Air at 6 bar from a robot's storage bottles has to reach its regulator through one junction, which also carries the service fittings. We want two a year.

Connected parts: the supply from the bottles, by 6 mm tube; a hand shut-off valve (G1/8, body 16 mm wide) that must point forward; a pressure gauge (M5, 23 mm dial) and a relief valve (M5, 10 mm hexagon), both on top; a drain cock (M5, 11 mm across) on the front; and a fill valve (M5) at the end opposite the supply. Tube fittings come in M5 with a 2.5 mm bore, or G1/8 with a 4 mm bore. Bursts of air for the cylinders pass from supply to shut-off valve; the other ports see little flow.

The junction stands on a 3 mm deck plate. M3 screws come up through it, 54 mm apart across the robot and 10 mm ahead of the junction's middle.

Six ports on one straight bore need only a drilled block, so I saw it from 6061 bar, 70 x 30 x 20 mm, and drill and tap it in a jig.

The working air goes in at one end and out at the front, and both of those ports are G1/8: a 4 mm fitting bore has 2.6 times the area of the M5 type's. The main bore is 8.8 mm, drilled 45 mm deep from the supply end. A 4.2 mm hole from the fill end meets it.

Gauge and relief valve stand 18 mm apart on top, just enough for the dial beside the hexagon. The drain is 30 mm from the shut-off valve on the front face. The main bore lies 1 mm behind the middle, and the two blind M3 holes are 10 mm ahead of it, which leaves 4.6 mm of metal between them. At 6 bar that wall is hardly stressed.

CAD program (build123d, mm):

```python
"""Manifold. One bore joins six ports; those that the cylinders' air passes are G1/8."""

from build123d import *

G_EIGHTH = 9.728  # G1/8, ISO 228
PITCH = {3: 0.5, 4: 0.7, 5: 0.8, 6: 1.0, 8: 1.25, G_EIGHTH: 0.907}
CORE = {d: round(d - pitch, 1) for d, pitch in PITCH.items()}  # tapping drills
MANIFOLD_L, MANIFOLD_W, MANIFOLD_H, MANIFOLD_BORE_Y, MANIFOLD_SCREW = 70.0, 30.0, 20.0, -1.0, (27.0, 10.0)
OUTLET_X, GAUGE_X, DRAIN_X, RELIEF_X = -16.0, 5.0, 14.0, 23.0
MANIFOLD_TAP = 8.0
X, Y, Z = Vector(1, 0, 0), Vector(0, 1, 0), Vector(0, 0, 1)
ON_BASE = (Align.CENTER, Align.CENTER, Align.MIN)


def frame_at(origin, z_dir=Z, x_dir=None):
    """A place: its origin, where its z points, and where its x points."""
    z_dir = Vector(z_dir).normalized()
    return Location(Plane(origin=origin, z_dir=z_dir, x_dir=x_dir or (X if abs(z_dir.X) < 0.9 else Y)))


def bore(mouth, into, d, depth, point=False):
    """Drills from mouth; with point, the hole ends in the drill's cone."""
    with Locations(frame_at(mouth, into)):
        Cylinder(d / 2, depth, align=ON_BASE, mode=Mode.SUBTRACT)
        if point:
            with Locations((0, 0, depth)):
                Cone(d / 2, 0, 0.3 * d, align=ON_BASE, mode=Mode.SUBTRACT)


def tapped(mouth, into, d, depth):
    """A blind tapped hole: the thread, and the core hole that runs three pitches on."""
    bore(mouth, into, d, depth)
    bore(mouth, into, CORE[d], depth + 3 * PITCH[d], point=True)


MANIFOLD_PORTS = {"inlet": ((-MANIFOLD_L / 2, MANIFOLD_BORE_Y, MANIFOLD_H / 2), X, G_EIGHTH), "outlet": ((OUTLET_X, MANIFOLD_W / 2, MANIFOLD_H / 2), -Y, G_EIGHTH),
                  "fill": ((MANIFOLD_L / 2, MANIFOLD_BORE_Y, MANIFOLD_H / 2), -X, 5), "drain": ((DRAIN_X, MANIFOLD_W / 2, MANIFOLD_H / 2), -Y, 5),
                  "gauge": ((GAUGE_X, MANIFOLD_BORE_Y, MANIFOLD_H), -Z, 5), "relief": ((RELIEF_X, MANIFOLD_BORE_Y, MANIFOLD_H), -Z, 5)}
MANIFOLD_FEET = [(s * MANIFOLD_SCREW[0], MANIFOLD_SCREW[1]) for s in (-1, 1)]
PORT_TAP = {5: 7.0, G_EIGHTH: 8.0}
PORT_DEPTH = {"inlet": 45.0, "outlet": 16.0, "fill": 26.0, "drain": 16.0, "gauge": 10.0, "relief": 9.5}  # drilled, to the cone

with BuildPart() as manifold:
    Box(MANIFOLD_L, MANIFOLD_W, MANIFOLD_H, align=ON_BASE)
    for key, (mouth, into, d) in MANIFOLD_PORTS.items():
        bore(mouth, into, CORE[d], PORT_DEPTH[key], point=True)
        bore(mouth, into, d, PORT_TAP[d])
    for x, y in MANIFOLD_FEET:
        tapped((x, y, 0), Z, 3, MANIFOLD_TAP)

result = manifold.part
```
